Each flat pin of a plug-in relay needs a sprung contact inside its socket. Datum: the seated pin's tip, on its centre plane; the relay is to the front.

- Pin 0.5 mm thick, 3.5 mm long, pushed in from the front; drawing it out may take 5 N at most.
- Three contacts are soldered to bars 0.8 mm thick, whose underside lies 0.7 mm below the pin's centre plane. The bar is 2.5 mm wide over its last 3.4 mm and ends 3.2 mm behind the tip.
- Two are soldered to a 0.8 mm board at the same height, with its edge 6.6 mm behind the tip.
- Room: 1.25 mm below and 1.4 mm above the centre plane; 1.4 mm to one side and 2.5 mm to the other; a wall 2.7 mm in front of the tip.
- Current 6 A; surroundings up to 70 °C.
- 2,500,000 a year, one design for all five places.

The contact has to spring, conduct and solder, so it is tinned phosphor bronze strip, 0.35 mm thick, cut and folded in a progressive die.

Two jaws 2.5 mm wide face each other, joined by a back folded along one edge, on the side with more room. The 1.4 mm space between them at the root lets the bar run in almost to the jaws. The lower leaf runs on 3.6 mm behind as a tail, which laps under bar or board for soldering.

The jaws stand 0.1 mm apart and touch the pin 1.5 mm from its tip, with flared ends to lead it in. A 0.5 mm pin spreads each by about 0.2 mm. With a rigid root that would give 6 N and 0.5% strain. The root is held along one edge and yields, so about 3 N is expected, to be tested. At 0.3 friction, withdrawal takes 2 to 4 N.

Together the jaws have 1.75 mm², so 6 A gives 3.4 A/mm².

The model, in CadQuery:

```python
"""Receptacle. Two jaws on a folded back, 0.1 apart: each presses with about 3 N on a pin 0.5 thick that comes from +X. The lower one laps on a bar or the board. The origin lies on the pin's centre plane, 6.5 behind the seated pin's tip."""

import math

import cadquery as cq

CLIP_T, CLIP_R, CLIP_W, CLIP_TAIL, CLIP_BOX = 0.35, 0.7, 2.5, 3.6, 3.4
JAW_L, JAW_ANGLE, FLARE_L, FLARE_ANGLE, JAW_R = 3.5, 10, 0.4, 42, 1.05

middle = CLIP_R + CLIP_T / 2
bend = JAW_R + CLIP_T / 2
rise = math.radians(JAW_ANGLE)
fall = math.radians(FLARE_ANGLE - JAW_ANGLE)

path = (
    cq.Workplane("XZ")
    .moveTo(0, -middle)
    .lineTo(CLIP_BOX + 2 * CLIP_T, -middle)
    .tangentArcPoint((bend * math.sin(rise), bend * (1 - math.cos(rise))))
    .polarLine(JAW_L, JAW_ANGLE)
    .tangentArcPoint(
        (
            bend * (math.sin(rise) + math.sin(fall)),
            bend * (math.cos(fall) - math.cos(rise)),
        )
    )
    .polarLine(FLARE_L, JAW_ANGLE - FLARE_ANGLE)
    .wire()
)

jaws = (
    cq.Workplane("YZ")
    .center(0, -middle)
    .rect(CLIP_W, CLIP_T)
    .sweep(path, transition="transformed")
    .mirror("XY", union=True)
)
tail = cq.Workplane("YZ").center(0, -middle).rect(CLIP_W, CLIP_T).extrude(-CLIP_TAIL)
back = (
    cq.Workplane("XZ", origin=(0, -CLIP_W / 2, 0))
    .moveTo(0, CLIP_R)
    .rect(CLIP_BOX, CLIP_T, centered=False)
    .revolve(180, (0, 0, 0), (1, 0, 0))
)

result = jaws.union(tail).union(back)
```
